The fingers pull this handle of a hand pruner, and it drives the blade. Datum: pivot axis; x towards the tail, y towards the palm, z = 0 the mid-plane.

The blade's tang lies from z = 0 to −3.3, with corners (17, −5.5), (33.5, −7.7), (38, −14), (22.5, −28.5) and (15, −24.5). M5 × 10 screws enter from behind at (29, −13.5) and (21.6, −20.2). The spring, 13.5 mm in diameter and 18.8 long closed, is centred on (33.5, 4.7), its top leaning 8° tailwards, with an elastomer seat at its foot. The palm handle's hard stop ends 0.3 mm short of that centre; meet it after both seats squash 0.3 mm.

The palm handle's underside passes (37, 10.5), (78, −2.3) and (117, −6.6); leave room for skin between the two when closed. Opening ends at 40°, against the fixed cutter's heel, an R50 curve from (3, −18) to (−11, −27).

Fingers pull 300 N at x = 120, and the forefinger needs something to rest behind. 100,000 a year, used outdoors.

Die-cast A380 gives the tang pocket, spring notch, stop peg and finger rest in one piece. It is parted at mid-plane, drafted, and lacquered against sap.

The pocket opens at the back with its floor at z = 0. It clears the tang by 0.4 mm except at two 3 mm high pads, which carry the pull so that the screws mainly clamp. The front end is cut flat at x = 13.4, where the gate is trimmed, and its rounded edge just above meets the heel at 40°. Just behind it the handle drops to about y = −31 as the finger stop.

The spring's notch holds a 5.5 mm peg, 9.9 mm long, with a small ring that retains the seat. At the hard stop it carries 300 × 120 / 32.5 = 1,100 N. The handles then still stand about 9 mm apart along the grip.

Six pockets from behind, with 2 mm ribs between, even out the casting and leave 4 mm of metal at the front. The notch's corner is the weak place: I estimate 157 MPa against a yield of 160, so it needs a load test.

The part in FreeCAD (millimetres):

```python
"""Lower handle."""

import FreeCAD as App
import Part
from FreeCAD import Vector
from math import cos, radians, tan

BLADE_TANG = [(15.5, 5, 4), (17, -5.5, 8), (33.5, -7.7, 4), (38, -14, 5)]
BLADE_SCREWS = [(29, -13.5), (21.6, -20.2)]
M5_D = 5
LOWER = [(19, -0.5, 3, 1.5), (42, -3, 15, 1.5), (66.5, -14, 70, 2), (113, -16.5, 100, 2), (141.5, -27.5, 4, 2),
         (136.5, -36.5, 5, 2.5), (113, -26.5, 80, 3.5), (67, -26.5, 60, 3.5), (40.5, -16, 15, 3.5),
         (25, -32.5, 6, 2), (13, -25, 5, 2), (13.5, -14, 20, 2)]
HALF_W = 6.5
EDGE_FORM = [(0, 0), (0.3, 0.06), (0.6, 0.17), (0.82, 0.36), (0.95, 0.66), (1, 1)]  # shares of width and rounding
DRAFT, CORE_DRAFT, TANG_PLAY = 2, 3.5, 0.4
BLADE_POCKET = [(8, 5, 1), *BLADE_TANG, (24.5, -26.6, 2), (29, -43, 1), (7, -43, 1)]
BLADE_PADS = [(20.2, -5), (34, -17.5)]
PAD_L = 5
PAD_H = 3
LOWER_RIBS = [(41, -10), (55, -14.5), (69, -19), (84, -20), (99, -20.5), (115, -22.5), (134, -29.5)]
LOWER_CORE, RIB_T = (4.8, 2.5), 2
LOWER_GATE = (13.4, -21.7)
SPRING_AT, SPRING_LEAN = (33.5, 4.7), 8
SPRING_L = 18.8
SEAT_L, SEAT_W, SEAT_T, SEAT_SLOPE, SEAT_R = 16.5, 15.5, 0.8, 10, 2
PEG_D = 5.5
PEG_RING = 0.3
POST_GIVE = 0.3  # each post is squashed so far before the pegs inside meet as the hard stop
CLEAR = HALF_W + 1  # where the pockets begin, clear of the handle's side
SEAT_H = SEAT_T + SPRING_L / 2
PEG_L = SEAT_H - POST_GIVE
LOWER_SEAT = (
    App.Placement(Vector(*SPRING_AT, 0), App.Rotation(Vector(0, 0, 1), -SPRING_LEAN))
    * App.Placement(Vector(0, 0, 0), App.Rotation(Vector(1, 0, 0), -90))
    * App.Placement(Vector(0, 0, -SEAT_H), App.Rotation())
)


def rounded(points, radii):
    """The closed wire through the points, each corner rounded by its radius; 0 leaves it sharp."""
    arcs = []
    for before, point, after, radius in zip(points[-1:] + points, points, points[1:] + points[:1], radii):
        into, out = (point - before).normalize(), (after - point).normalize()
        half = into.getAngle(out) / 2
        reach = radius * tan(half)
        middle = point + (out - into).normalize() * (radius / cos(half) - radius)
        arcs.append((point + out * reach, middle, point - into * reach))

    edges = []
    last = arcs[0][2]
    for begin, middle, end in arcs[::-1]:
        edges.append(Part.LineSegment(last, begin).toShape())
        if (end - begin).Length > 1e-6:
            edges.append(Part.Arc(begin, middle, end).toShape())
        last = end
    return Part.Wire(edges)


def outline(corners, z=0, inset=0, rounding=0):
    """The wire within the corners at height z, drawn in by inset and by a share of each corner's rounding."""
    points, radii = [], []
    for a, b, c in zip(corners[-1:] + corners, corners, corners[1:] + corners[:1]):
        before, corner, after = (Vector(p[0], p[1], z) for p in (a, b, c))
        into, out = (corner - before).normalize(), (after - corner).normalize()
        depth = inset + (rounding * b[3] if rounding else 0)
        points.append(corner + (into + out).cross(Vector(0, 0, depth)) * (1 / (1 + into.dot(out))))
        radii.append(max(b[2] + (depth if into.cross(out).z > 0 else -depth), 0.5))
    return rounded(points, radii)


def fillet_top(solid, radius):
    """The solid with the edges of its top face rounded."""
    top = max(v.Z for v in solid.Vertexes)
    return solid.makeFillet(radius, [e for e in solid.Edges if e.CenterOfMass.z > top - 0.01])


def handle_body(corners):
    """A handle with rounded edges, parted at Z = 0."""
    sections = [outline(corners, HALF_W * height, rounding=share) for height, share in EDGE_FORM]
    half = Part.makeLoft(sections, True, False, False, 8)
    return half.fuse(half.mirror(Vector(0, 0, 0), Vector(0, 0, 1)))


def pocket(corners, spread, floor, radius):
    """A drafted hollow from a mouth behind the handle up to Z = floor."""
    narrowing = (CLEAR + floor) * tan(radians(CORE_DRAFT))
    mouth = outline(corners, -CLEAR, -spread)
    end = outline(corners, floor, narrowing - spread)
    return fillet_top(Part.makeLoft([mouth, end], True, True), radius)


def tang_pocket(corners, pads):
    """Clear of the tang but for two pads on its walls, which bear on the tang when the hand squeezes."""
    mouth = TANG_PLAY + CLEAR * tan(radians(CORE_DRAFT))
    tang = Part.Face(outline(corners)).extrude(Vector(0, 0, -PAD_H))
    bearing = Part.makeCompound(
        [Part.makeCylinder(PAD_L / 2, PAD_H, Vector(x, y, -PAD_H)) for x, y in pads]
    ).cut(tang)
    return pocket(corners, mouth, 0, 0.5).cut(bearing)


def cores(ribs, width, floor):
    """The row of pockets in a handle's back, one between each two ribs"""
    pockets = []
    for (ax, ay), (bx, by) in zip(ribs, ribs[1:]):
        span = Vector(bx - ax, by - ay, 0)
        middle = Vector((ax + bx) / 2, (ay + by) / 2, 0)
        along = span * ((span.Length - RIB_T) / 2 / span.Length)
        across = Vector(-span.y, span.x, 0) * (width / 2 / span.Length)
        mouth = [middle - along + across, middle + along + across, middle + along - across, middle - along - across]
        pockets.append(pocket([(p.x, p.y, 1.8) for p in mouth], 0, floor, 1))
    return Part.makeCompound(pockets)


def seat_section(y=0, spread=0):
    """The spring seat's outline at y, widened by spread on every side."""
    slope = radians(SEAT_SLOPE)
    low, high = -spread, SEAT_H + spread
    floor, mouth = (SEAT_L / 2 + z * tan(slope) + spread / cos(slope) for z in (low, high))
    points = [Vector(-floor, y, low), Vector(floor, y, low), Vector(mouth, y, high), Vector(-mouth, y, high)]
    return rounded(points, [SEAT_R + spread, SEAT_R + spread, 0, 0])


def seat_notch(reach=SEAT_W):
    """The notch that a spring seat fills, standing on its floor; it is drafted from the handle's parting."""
    spread = reach * tan(radians(DRAFT))
    sections = [seat_section(-reach, spread), seat_section(), seat_section(reach, spread)]
    return Part.makeLoft(sections, True, True)


def peg(diameter=PEG_D, length=PEG_L):
    """The stud that a spring seat is pressed on; its ring keeps the seat there, its tip is the hard stop"""
    ring = Part.makeTorus(diameter / 2 + PEG_RING - 1, 1, Vector(0, 0, PEG_L / 3), Vector(0, 0, 1))
    stud = Part.makeCylinder(diameter / 2, length + 0.5, Vector(0, 0, -0.5))
    return fillet_top(stud, 0.5).fuse(ring)


def lower_casting():
    # a small flat where the gate is trimmed
    gate = Part.makeBox(10, 50, 50, Vector(LOWER_GATE[0] - 10, LOWER_GATE[1] - 25, -25))
    notch = seat_notch()
    notch.Placement = LOWER_SEAT
    stud = peg()
    stud.Placement = LOWER_SEAT
    return (
        handle_body(LOWER)
        .cut(gate)
        .cut(tang_pocket(BLADE_POCKET, BLADE_PADS))
        .cut(cores(LOWER_RIBS, *LOWER_CORE))
        .cut(notch)
        .fuse(stud)
    )


screw_holes = Part.makeCompound(
    [Part.makeCylinder(M5_D / 2, 2 * CLEAR, Vector(x, y, -CLEAR)) for x, y in BLADE_SCREWS]
)
handle = lower_casting().cut(screw_holes)

result = handle
Part.show(result)
```
